- Keeps timber from sliding on a round vacuum pod, and the pod from sliding on its table.
- Bonded to a flat aluminium land, 104 mm in diameter, one on top and one underneath.
- A foam seal surrounds the land.
- Vacuum of 0.8 bar enters through a 9 mm hole, 30 mm from the centre. It must reach the seal, so that it acts on the whole land.
- The land lies 2 mm below the level at which the timber rests.
- Squeezed with up to 680 N; oak dust, dry.
- 160 a year.

Rubber grips both wood and laminate. The ring is 2 mm natural rubber, which brings the bearing surface to the right level. It measures 103 mm outside, so it stays 0.5 mm inside the land's edge, and 71 mm inside, just clear of the vacuum hole. Spread over about 4,280 mm2, 680 N press it with 0.16 MPa.

A closed ring would seal against the timber and keep the vacuum inside its bore, where it pulls with only 317 N. A 6 mm gap through one side lets the air out from under the seal as well.

At 160 a year a laser cuts the rings from sheet without a die, gap included.

The part in OpenSCAD (millimetres):

```openscad
// Small pod facing.

$fn = 360;

SMALL_POD_D = 120;
SEAL_W = 8;
FACING_W = 16;
FACING_T = 2;
FACING_GAP = 6;

eps = 0.01;

d = SMALL_POD_D;

outside = d - 2 * SEAL_W - 1;

difference() {
    cylinder(d = outside, h = FACING_T);
    translate([0, 0, -eps])
        cylinder(d = outside - 2 * FACING_W, h = FACING_T + 2 * eps);
    translate([-FACING_GAP / 2, -d / 2, -eps])
        cube([FACING_GAP, d / 2, FACING_T + 2 * eps]);
}
```
